A pair of these plates holds a 19 mm wide, 7 g camera between the two decks of a racing-size drone, and lets the pilot tilt it by hand. The decks are 27.5 mm apart, the lower 2 mm and the upper 3 mm thick, each with a slot of 2.15 x 4.06 mm centred 4.3 mm behind the tilt axis; that axis lies 14 mm above the lower deck, where an M2 screw squeezes a 7 mm rubber washer against the plate. A 5.5 mm post stands in line with the plate, its centre 11.2 mm ahead of the axis, crashes reach 20 g, and we need 600 plates a year.

The camera's load is small, 0.007 x 9.81 x 20 = 1.4 N, so what matters is that the plate stands without rattling. Sheet 7075-T6, 2 mm thick, fits the slots and is routed and anodised.

A tab at each end enters its deck and finishes flush, so the lower is 2 mm long and the upper 3 mm. The shoulders beside the tabs are 27.58 mm apart, 0.04 mm beyond the deck gap at each end, so closing the decks clamps the plate. Hollows at the tab roots let the shoulders seat fully.

The front edge stops 6.2 mm ahead of the axis, 2.2 mm short of the post. The screw hole is 2.2 mm. Two windows save mass; their sloping edges stay at least 3.8 mm from the axis, so the whole 7 mm washer bears on metal.

The model, in CadQuery:

```python
"""Camera plate, drawn flat: y (forward) and z (up) below are the sketch's x and y. The lower deck's top face is at z = 11, the tilt axis at y = 45.8, z = 25."""

import math
import cadquery as cq

ARM_T, DECK_T, TOP_T, CAMERA_PLATE_T = 5, 2.5, 3, 2
BOTTOM_T = 2
ARM_Z = 11
MID_Z = ARM_Z + ARM_T
DECK_Z = MID_Z + DECK_T
SHORT_POST = 20
TOP_Z = DECK_Z + SHORT_POST
M2_HOLE = 2.2
TAB_Y = 41.5
TAB_L = 4
TAB_TIP = 0.6
SHOULDER_PROUD = 0.04  # each end of the plate stands this far beyond the gap between the decks, so that closing them clamps it
CAMERA_PLATE_Y = (33, 52)
CAMERA_PLATE_WINDOW = [(36, 27, 1), (39.5, 27, 1), (48.5, 32.2, 1), (48.5, 34.3, 1), (36, 34.3, 1)]
CAMERA_AT = (0, 45.8, 25)


def polar(r, angle):
    return r * math.cos(math.radians(angle)), r * math.sin(math.radians(angle))


def belt_arcs(circles):
    """The arcs (centre, radius, first angle, sweep) of a belt round the circles; straights join them."""
    headings = [math.atan2(b[1] - a[1], b[0] - a[0]) - math.asin((b[2] - a[2]) / math.dist(a[:2], b[:2])) for a, b in zip(circles, circles[1:] + circles[:1])]
    arcs = []
    for k, (x, y, r) in enumerate(circles):
        side = math.copysign(1, r)
        sweep = side * (side * (headings[k] - headings[k - 1]) % math.tau)
        arcs.append(((x, y), abs(r), math.degrees(headings[k - 1]) - side * 90, math.degrees(sweep)))
    return arcs


def belt(circles):
    """The closed outline of such a belt."""
    spots = []
    for (x, y), r, first, sweep in belt_arcs(circles):
        offsets = [polar(r, first + part * sweep) for part in (0, 0.5, 1)]
        spots.append([(x + dx, y + dy) for dx, dy in offsets])
    outline = cq.Workplane("XY").moveTo(*spots[0][0])
    for arc, following in zip(spots, spots[1:] + spots[:1]):
        outline = outline.threePointArc(arc[1], arc[2]).lineTo(*following[0])
    return outline.close()


def camera_plate_edge():
    """y and z. A round-tipped tab above and below, each with a relief at both roots and a shoulder on either side."""
    rear, front = CAMERA_PLATE_Y
    a, b, z, relief = TAB_Y - TAB_L / 2, TAB_Y + TAB_L / 2, ARM_Z - SHOULDER_PROUD, 0.9

    def end(length):
        return [(rear + 1, z + 1, 1), (a - 2 * relief - 0.6, z + 0.5, 0.5), (a - relief, z + 0.3, -relief), (a + TAB_TIP, ARM_Z - length + TAB_TIP, TAB_TIP),
                (b - TAB_TIP, ARM_Z - length + TAB_TIP, TAB_TIP), (b + relief, z + 0.3, -relief), (b + 2 * relief + 0.6, z + 0.5, 0.5), (front - 2, z + 2, 2)]

    return end(BOTTOM_T) + upside_down(end(TOP_T))


def upside_down(circles):
    return [(y, ARM_Z + TOP_Z - z, r) for y, z, r in reversed(circles)]


def camera_plate_windows():
    return [CAMERA_PLATE_WINDOW, upside_down(CAMERA_PLATE_WINDOW)]


plate = belt(camera_plate_edge()).extrude(CAMERA_PLATE_T)
for window in camera_plate_windows():
    plate = plate.cut(belt(window).extrude(CAMERA_PLATE_T))

result = plate.faces(">Z").workplane(origin=(0, 0, 0)).moveTo(*CAMERA_AT[1:]).hole(M2_HOLE)
```
